This plate divides the lower and upper frame of a cleaning robot. It is also the roof of the open slot that the lidar looks through, where fingers can reach.

Datum: machine's middle, y rearward, in mm; underside at z 280.

- Frame posts above and below meet at (±110, 45) and (±110, 165), M5. The upper posts need M5 threads at (±110, -42).
- Skirt bosses for 3.5 screws: (±198, 35), (±198, 130), (±150, 211).
- Tubes of 31.75 at (±166, 152). Cable grommets for 28 holes at (±170, 75).
- A 36 spigot with a rounded root at (0, -75), held by M4 screws at (±29, -75).
- Battery rails below: M4 screws at (±62, 24) and (±62, 196).
- Cliff sensors look down through it at (±156, -188), 40° from vertical and turned 15° outward from straight ahead.

The shell round it is 422 wide inside, from y -219 to 223. Two people lift the machine by its top: 690 N with a snatch. 3,000 a year.

A flat plate does all of this, so it is laser-cut from 1.9 mm DC01 and not folded. At the four main bolts the upper post, the deck and the lower post are clamped in one stack. Most of the lifting load passes through there; only the front toes pull on the plate itself.

The outline is 420 mm wide and follows the shell. Press nuts give the threads at the front toes and at the spigot. The spigot's hole is 39.5 mm, to clear its rounded root. The sensors look through windows of 12 × 24 mm, long in the direction of sight because the beam crosses at a slant. There is also a 150 mm square opening toward the rear.

The lidar and the user both see the underside, so the plate is powder-coated black. The edges that face the slot are broken before coating.

The model, in CadQuery:

```python
"""Deck."""

import math
import cadquery as cq

BOTH = (1, -1)


def sin(degrees):
    return math.sin(math.radians(degrees))


def cos(degrees):
    return math.cos(math.radians(degrees))


def tan(degrees):
    return math.tan(math.radians(degrees))


def pairs(*points):
    """Each point and its twin across the middle."""
    return [(s * p[0], *p[1:]) for p in points for s in BOTH]


WALL = 3
THIN = 2.5
ROOT = 0.5
LIGHT = 1.9
CLEAR = {3: 3.4, 4: 4.5, 5: 5.5, 8: 8.5}
CLINCH = {3: 4.2, 4: 5.4, 5: 6.4}
TAPPING_CLEAR = 4
SKIRT_ROWS = ((62, 226, -200, 236, 1500, 40, 48), (213, 223.4, -200, 233.4, 1500, 40, 48), (224, 214, -200, 228, 1500, 40, 54), (280, 211, -200, 225, 1500, 40, 60))
HULL_ROWS = ((270, 214.5, -223, 226, 1000, 84, 62), (410, 206, -201, 221, 900, 92, 62), (550, 192.5, -166, 211, 800, 100, 62))
DECK_Z = SKIRT_ROWS[-1][0]
UPPER_POST_X = 125
POST_BOLT_X, POST_BOLT_Y, POST_TOE_Y = 110, (45, 165), -42
SKIRT_BOSSES = pairs((198, 35), (198, 130), (150, 211))
DECK_GROMMETS = pairs((170, 75))
DECK_GROMMET_D = 28
NOSE_KNEE = -100
NOSE_TURN = 15
CLIFF_ALONG, CLIFF_Z, CLIFF_AIM, CLIFF_WINDOW = 76, 301, 40, (24, 12)
CLIFF_EYE = 7
HOSE_Y = -75
HOSE_D = 36
SPIGOT_SCREWS = pairs((29, HOSE_Y))
RAIL_X = 62
RAIL_SCREWS = pairs((RAIL_X, 24), (RAIL_X, 196))
HANDLE_X = 166
HANDLE_Y = 152
SLEEVE_D = 31.75


def plan(row, inset=0):
    """The body seen from above: a bowed front, straight sides and round corners."""
    z, front = row[0], row[2] + inset
    half, rear, bow, r1, r2 = (v - inset for v in (row[1], *row[3:]))
    swing = math.degrees(math.asin((half - r1) / (bow - r1)))
    x, y, shoulder = bow * sin(swing), front + bow * (1 - cos(swing)), front + bow - (bow - r1) * cos(swing)
    return (
        cq.Workplane("XY", origin=(0, 0, z))
        .moveTo(-x, y)
        .threePointArc((0, front), (x, y))
        .tangentArcPoint((half, shoulder), relative=False)
        .lineTo(half, rear - r2)
        .tangentArcPoint((half - r2, rear), relative=False)
        .lineTo(r2 - half, rear)
        .tangentArcPoint((-half, rear - r2), relative=False)
        .lineTo(-half, shoulder)
        .tangentArcPoint((-x, y), relative=False)
        .close()
    )


def hull_row(z):
    weights = [math.prod((z - b[0]) / (a[0] - b[0]) for b in HULL_ROWS if b is not a) for a in HULL_ROWS]
    return tuple(sum(w * v for w, v in zip(weights, column)) for column in zip(*HULL_ROWS))


POST_BOLTS = pairs(*[(POST_BOLT_X, y) for y in POST_BOLT_Y])

deck = plan(hull_row(DECK_Z), WALL + 1).extrude(LIGHT)
for points, d in (
    (POST_BOLTS, CLEAR[5]),
    (pairs((POST_BOLT_X, POST_TOE_Y)), CLINCH[5]),
    (SKIRT_BOSSES, TAPPING_CLEAR),
    (pairs((HANDLE_X, HANDLE_Y)), SLEEVE_D + 0.4),
    (DECK_GROMMETS, DECK_GROMMET_D),
    ([(0, HOSE_Y)], HOSE_D + 1 + 2 * ROOT * THIN),
    (SPIGOT_SCREWS, CLINCH[4]),
    (RAIL_SCREWS, CLEAR[4]),
):
    deck = deck.faces(">Z").workplane(origin=(0, 0, 0)).pushPoints(points).hole(d)

opening = cq.Workplane("XY").box(150, 150, 4).edges("|Z").fillet(20).translate((0, 112, DECK_Z + 1))
deck = deck.cut(opening)

# Windows for the front cliff sensors
middle = DECK_Z + LIGHT / 2
ahead = CLIFF_ALONG + (CLIFF_Z - middle) * tan(CLIFF_AIM)
window = (
    cq.Workplane("XY")
    .box(CLIFF_WINDOW[1], CLIFF_WINDOW[0], 2 * LIGHT)
    .edges("|Z")
    .fillet(4)
    .translate((CLIFF_EYE, -ahead, 0))
    .rotate((0, 0, 0), (0, 0, 1), NOSE_TURN)
    .translate((UPPER_POST_X, NOSE_KNEE, middle))
)
deck = deck.cut(window).cut(window.mirror("YZ"))

result = deck
```
